This is the first sheet of a servo motor's stator stack, 8,000 a year. Each 72 mm stack is locked together sheet by sheet as it is made, one stack straight after another, and the stacks must come apart here. The other sheets take the outline that you set.

Datum: motor axis, angles from the horizontal.

- Next sheet: six pegs, 2.02 mm across and 0.25 long, at radius 39.5, from 40° every 60°.
- Aluminium housing: seat 85 H7, fitted hot; keyway 4.3 mm wide at 250°, out to radius 43.5. Peak torque 13.5 N m.
- Rotor: six poles, 47 mm across, about 1 T in the gap at 150 Hz.
- Winding: 18 slots, the first at 30°, each with 84 wires of 0.65 mm inside a 0.25 mm liner.

Six plain holes of 2 mm are what make this the end sheet. They take the next sheet's pegs, and since this sheet has none of its own, it cannot lock to the stack before it.

It is stamped from 0.5 mm M400-50A, thin enough to limit eddy losses at 150 Hz. The rim is 85.16 mm for a shrink fit. A hot aluminium housing may let go, so a 4 mm tab reaches into the keyway, to radius 43.2.

The bore of 48 mm leaves a running gap of 0.5. Teeth are 4.6 mm wide with parallel flanks: each gathers the flux of 8.4 mm of bore, so 1 T becomes about 1.8 T. Behind the slots, 5.6 mm of steel carries half a pole's flux.

Each slot has about 66 mm² for 28 mm² of copper, and a 2 mm mouth that the wires pass. The peg holes lie behind teeth, clear of the slots.

The model, in build123d:

```python
"""Stator end lamination."""

import math
from functools import cache
from build123d import *

STATOR_BORE = 85  # H7
SHEET = 0.5
LOCKS, LOCK_D, LOCK_H, LOCK_GRIP = 6, 2, 0.25, 0.02  # half-sheared pegs lock each sheet into the last; a pierced sheet starts each pack
STATOR_LOCK_R = 39.5
SHRINK_FIT = 0.16  # the stack is so much larger than its seat, and goes in with the housing at 170 C
STATOR_TAB_W, STATOR_TAB_R, STATOR_TAB_ANGLE = 4, 43.2, 250  # a tab on each sheet's rim keys the stack in the hot housing
STATOR_INSIDE = 48
SLOTS, SLOT_ZERO = 18, 30  # and the angle of the first
SLOT_PITCH = 360 / SLOTS
TOOTH_W, SLOT_MOUTH, SLOT_TOP, SLOT_FLOOR = 4.6, 2, 25.2, 37
TIP_BLEND = 0.3


def polar(r, degrees):
    return r * math.cos(math.radians(degrees)), r * math.sin(math.radians(degrees))


STATOR_LOCKS = [polar(STATOR_LOCK_R, SLOT_ZERO + SLOT_PITCH / 2 + 360 * k / LOCKS) for k in range(LOCKS)]  # behind teeth


def slot_flank(y, inset=0):
    """A point on the flank of the slot about +y, between parallel teeth; inset draws it so far inside."""
    half = math.radians(SLOT_PITCH / 2)
    return y * math.tan(half) - (TOOTH_W / 2 + inset) / math.cos(half), y


def slot_round(inset=0):
    """The radius of a slot's round floor, and the point where it meets the flank."""
    middle = (SLOT_FLOOR + TOOTH_W / 2) / (1 + math.sin(math.radians(SLOT_PITCH / 2)))
    radius = SLOT_FLOOR - middle - inset
    x, y = polar(radius, -SLOT_PITCH / 2)
    return radius, (x, middle + y)


def slot_section(top, inset=0):
    tip, (x, y) = slot_flank(top, inset), slot_round(inset)[1]
    with BuildSketch() as slot:
        with BuildLine():
            Polyline((-x, y), (-tip[0], top), tip, (x, y))
            ThreePointArc((x, y), (0, SLOT_FLOOR - inset), (-x, y))
        make_face()
    return slot.sketch


@cache
def slot_punch():
    with BuildSketch() as slot:
        add(slot_section(SLOT_TOP))
        fillet(slot.vertices().group_by(Axis.Y)[0], TIP_BLEND)
        with Locations((0, STATOR_INSIDE / 2)):
            Rectangle(SLOT_MOUTH, 2 * SLOT_MOUTH)
    return slot.sketch


@cache
def stator_sheet():
    with BuildSketch() as sheet:
        Circle((STATOR_BORE + SHRINK_FIT) / 2)
        with PolarLocations(STATOR_TAB_R, 1, start_angle=STATOR_TAB_ANGLE):
            RectangleRounded(STATOR_TAB_W, STATOR_TAB_W, TIP_BLEND, align=(Align.MAX, Align.CENTER))
        Circle(STATOR_INSIDE / 2, mode=Mode.SUBTRACT)
        with PolarLocations(0, SLOTS, start_angle=SLOT_ZERO - 90):
            add(slot_punch(), mode=Mode.SUBTRACT)
    return sheet.sketch


section = stator_sheet()
locks = STATOR_LOCKS
end = True

with BuildPart() as sheet:
    extrude(section, amount=SHEET)
    with Locations(*[(x, y, SHEET) for x, y in locks]):
        Cylinder(LOCK_D / 2, SHEET if end else LOCK_H, align=(Align.CENTER, Align.CENTER, Align.MAX), mode=Mode.SUBTRACT)
    if not end:
        with Locations(*locks):
            Cylinder((LOCK_D + LOCK_GRIP) / 2, LOCK_H, align=(Align.CENTER, Align.CENTER, Align.MAX))

result = sheet.part
```
